This bracket connects a robot's elbow joint to its forearm tube, whose axes cross at right angles at the datum. Along the elbow axis it takes the joint's flange, 110.9 mm across and 6 mm thick, seated 48.5 mm from the datum, with ten M4 bolts at 30° steps and a 3 mm dowel (toward the forearm) on a 100 mm circle, and an M3 radial lock screw opposite the dowel, at half the flange's thickness. Along the forearm axis it enters a bonded tube of 75 mm outside and 70 mm bore that starts at 63.8 mm, behind a 1.8 mm spacer ring, and is held by 3 mm radial pins: two on the side away from the joint, 8 and 15 mm into the tube, and one opposite at 8 mm. Plugged leads pass through, the elbow gives up to 150 Nm, and 2,500 brackets are made a year.

The outside is a smooth bend that shrinks from 116 to 75 mm, so both neighbours continue without a step. Inside, it must be hollow for the leads and for low mass.

The bolts need a ring that reaches inward to 88 mm diameter, yet the hollow behind it is about 109 mm wide. A steel core couldn't be drawn out through that mouth. I therefore cast it in A356 in a gravity die round a sand core, then machine the flange seat and the spigot and paint the outside.

The bolt ring is 7.5 mm thick and threaded right through. The spigot is 69.7 mm across, reaches 26 mm into the tube and has a 3.5 mm wall. At 150 Nm it sees 150,000 × 34.85 / 400,000 = 13 MPa, which leaves ample room for the pin holes. Its root, 62 mm from the datum, is weaker: the bend's hollow is 65 mm wide there, so only 2.35 mm of metal joins the spigot to the bend. That ring sees 150,000 × 34.85 / 282,000 = 18.5 MPa, still under a quarter of the 80 MPa or so at which A356 yields even without heat treatment.

The model, in CadQuery:

```python
"""Elbow bracket."""

import math
import cadquery as cq

WRIST_OFFSET = 109.15
LEAD = 0.4  # lead-in chamfer
PITCH = {4: 0.7}
CLEAR = {3: 3.4}
PORT_ANGLES = [side * a for side in (1, -1) for a in range(30, 180, 30)]  # five bolts on each side of the dowel
PALE_RING = 1.8
JOINT_SIZES = dict(  # large, small
    radius=(58, 37.5), step=(135.85, 94.65),  # step: from the port's axis to the next joint's axis
    lip=(69, 46.5), recess=(55.5, 35.5), flange_t=(6, 5), screw=(4, 3), bolt_circle=(50, 31), dowel=(3, 2), alignment=(3, 2.5),
)


class Size:
    """One column of JOINT_SIZES, and the levels along the axis that follow from it."""

    def __init__(self, column):
        self.radius = JOINT_SIZES["radius"][column]
        self.step = JOINT_SIZES["step"][column]
        self.lip = JOINT_SIZES["lip"][column]
        self.recess = JOINT_SIZES["recess"][column]
        self.flange_t = JOINT_SIZES["flange_t"][column]
        self.screw = JOINT_SIZES["screw"][column]
        self.bolt_circle = JOINT_SIZES["bolt_circle"][column]
        self.dowel = JOINT_SIZES["dowel"][column]
        self.alignment = JOINT_SIZES["alignment"][column]
        self.seat = self.lip - self.flange_t  # floor of the port's recess
        self.face = self.seat - self.step  # outer face of the output flange


LARGE, SMALL = Size(0), Size(1)
FORE_WALL = 2.5
FORE_SPIGOT = 26
TUBE_BOND = 0.15
FORE_PLANE = WRIST_OFFSET - SMALL.step  # of the forearm, from the base's axis
BRACKET_SEAT = LARGE.step - FORE_PLANE + LARGE.face
BRACKET_BEND, BRACKET_REACH, BRACKET_WALL, BRACKET_FULL = 41, 62, 3.5, 0.7
FORE_START = BRACKET_REACH + PALE_RING
FORE_PLUG = SMALL.radius - FORE_WALL - TUBE_BOND


def polar(r, angle):
    return (r * math.cos(math.radians(angle)), r * math.sin(math.radians(angle)))


def bend_sections(big, little):
    """Sections of the reducing bend, fanned from the elbow's axis (z) to the forearm's (x)."""
    sections = []
    for t in (k / 6 for k in range(7)):
        early, late, last = 3 * t * (1 - t) ** 2, 3 * t * t * (1 - t), t ** 3
        out, down = late * (1 - BRACKET_FULL) + last, early * BRACKET_FULL + late + last
        across = cq.Vector(big * (1 - out), 0, little * down)
        center = cq.Vector(BRACKET_REACH * out, 0, BRACKET_BEND * (1 - down))
        wide = min(big + (little - big) * (late + last), across.Length)
        sections.append(cq.Wire.makeEllipse(across.Length, wide, center, across.cross(cq.Vector(0, 1, 0)), across))
    return sections


def bend(big, little):
    return cq.Workplane(obj=cq.Solid.makeLoft(bend_sections(big, little)))


BRACKET_MOUTH, BRACKET_BORE = LARGE.bolt_circle - 6, FORE_PLUG - BRACKET_WALL
BRACKET_TOP, BRACKET_TIP = BRACKET_SEAT + LARGE.flange_t, FORE_START + FORE_SPIGOT


def bracket_core():
    mouth = cq.Workplane("XY", origin=(0, 0, BRACKET_BEND)).circle(BRACKET_MOUTH).extrude(BRACKET_TOP - BRACKET_BEND + 20)
    bore = cq.Workplane("YZ", origin=(BRACKET_REACH, 0, 0)).circle(BRACKET_BORE).extrude(BRACKET_TIP - BRACKET_REACH + 20)
    return bend(LARGE.radius - BRACKET_WALL, SMALL.radius - BRACKET_WALL - 1.5).union(mouth).union(bore)


j = LARGE
collar = (
    cq.Workplane("XZ")
    .polyline([
        (0, BRACKET_BEND),
        (j.radius - 0.1, BRACKET_BEND),
        (j.radius, BRACKET_TOP),
        (j.recess + LEAD, BRACKET_TOP),
        (j.recess, BRACKET_TOP - LEAD),
        (j.recess, BRACKET_SEAT),
        (0, BRACKET_SEAT),
    ])
    .close()
    .revolve(360, (0, 0, 0), (0, 1, 0))
)
plug = (
    cq.Workplane("YZ", origin=(BRACKET_REACH, 0, 0))
    .circle(FORE_PLUG)
    .extrude(BRACKET_TIP - BRACKET_REACH)
    .faces(">X").edges().chamfer(1)
)
bracket = bend(j.radius - 0.1, SMALL.radius).union(collar).union(plug).cut(bracket_core())

# port bolts: core drill and thread
through = BRACKET_SEAT - BRACKET_BEND
seat = cq.Workplane("XY", origin=(0, 0, BRACKET_SEAT))
port_bolts = seat.pushPoints([polar(j.bolt_circle, a) for a in PORT_ANGLES])
bracket = (
    bracket
    .cut(port_bolts.circle((j.screw - PITCH[j.screw]) / 2).extrude(-(through + 3), combine=False))
    .cut(port_bolts.circle(j.screw / 2).extrude(-(through + 1.6), combine=False))
)

# clocking dowel, and the hole for the screw that locks the bayonet
clocking_dowel = (
    cq.Workplane("XY", origin=(j.bolt_circle, 0, BRACKET_SEAT))
    .circle(j.dowel / 2)
    .extrude(-(j.dowel + 2))
)
alignment_screw = (
    cq.Workplane("YZ", origin=(-j.radius, 0, BRACKET_SEAT + j.flange_t / 2))
    .circle(CLEAR[j.alignment] / 2)
    .extrude(3)
)
bracket = bracket.cut(clocking_dowel).cut(alignment_screw)

# grooved pins of the forearm's tube: two below, one above
pins_below = (
    cq.Workplane("XY", origin=(0, 0, -SMALL.radius))
    .pushPoints([(FORE_START + 8, 0), (FORE_START + 15, 0)])
    .circle(3 / 2)
    .extrude(8)
)
pin_above = (
    cq.Workplane("XY", origin=(FORE_START + 8, 0, SMALL.radius))
    .circle(3 / 2)
    .extrude(-8)
)
bracket = bracket.cut(pins_below).cut(pin_above)

result = bracket
```
